The wand holds a water hose away from a robot's tracks and feeds the water into a swivel head. Distances are from the head's upright axis.

The head is 40 across, with a level bore of 14 H7 that runs through the axis to a floor 16 beyond it. The outer 6.4 of that bore is opened to 17 for a seal, so support starts 13.6 from the axis. Water at 7 bar and 19 L/min passes between wand and head at the axis, through a chamber of 11 below. No thread will fit in the head.

At 525 the wand ends in a hose coupling with an M14 x 1.5 socket, 13 deep. The coupling weighs 0.2 kg and reaches out to 632, where the hose may pull 100 N straight down. The wand must not stay bent. It is wet and in the sun all its life; 200 a year.

Bending decides the tube. At the edge of the support the moment is 100 N x 0.618 m = 62 N m, and the weight of tube and coupling adds 2. Hydraulic tube of 9/16 x 1/8 inch has a section of 244 mm³ there, so it sees about 263 MPa. Annealed 304 would stay bent; the same tube drawn to 1/8 hard yields at 515 MPa, and that temper must be ordered.

At 14.29 the tube is slightly larger than the bore. Its first 36 mm are ground to 14.04 and pressed in to the floor, which holds the wand without a thread. A short taper starts it straight.

The floor shuts the tube's end, so a port of 7 is drilled through the underside, 16 from the end, right over the chamber. The bore of 7.9 carries the flow at 6.4 m/s. The outer end is turned to 14 and threaded for 14 mm, enough to fill the coupling's socket.

The model, in FreeCAD:

```python
"""Wand. A tube, ground at its root and threaded M14 x 1.5 for the hose coupling. The water leaves by a port on -x, which is down. Its inner end lies on z = 0 and the head's upright axis crosses it at z = 16."""

import FreeCAD as App
import Part
from FreeCAD import Vector

UP = Vector(0, 0, 1)
AFT = Vector(-1, 0, 0)
HEAD_D = 40
WAND_D, WAND_BORE = 25.4 * 9 / 16, 25.4 * 5 / 16  # hydraulic tube 9/16 x 1/8 inch, cold drawn 1/8 hard: it yields at 515 MPa, and the hose asks 265 at most
WAND_THREAD = 14
WAND_THREAD_L = 14
WAND_TIP = 525
WAND_SEAT_D, WAND_TIGHT, WAND_ROOT, WAND_PORT_D = 14, 0.04, -16, 7  # its plain end is pressed through the head to the floor of an H7 bore, with its port over the head's chamber
WAND_SEAT_L = HEAD_D / 2 - WAND_ROOT
COUPLING_PITCH = 1.5


def turned(*corners):
    """A round piece, turned about z from its half section through corners (diameter, z)."""
    points = [Vector(d / 2, 0, z) for d, z in corners]
    profile = Part.Face(Part.makePolygon(points + points[:1]))
    return profile.revolve(Vector(0, 0, 0), UP, 360)


length, seat = WAND_TIP - WAND_ROOT, WAND_SEAT_D + WAND_TIGHT
run_out = length - WAND_THREAD_L - 2 * COUPLING_PITCH
wand = turned(
    (WAND_BORE, 0),
    (seat - 1, 0),
    (seat, 1.5),
    (seat, WAND_SEAT_L),
    (WAND_D, WAND_SEAT_L),
    (WAND_D, run_out),
    (WAND_THREAD, run_out + 0.5),
    (WAND_THREAD, length - 1),
    (WAND_THREAD - 2, length),
    (WAND_BORE, length),
)
port = Part.makeCylinder(WAND_PORT_D / 2, WAND_D, Vector(0, 0, -WAND_ROOT), AFT)

result = wand.cut(port)
Part.show(result)
```
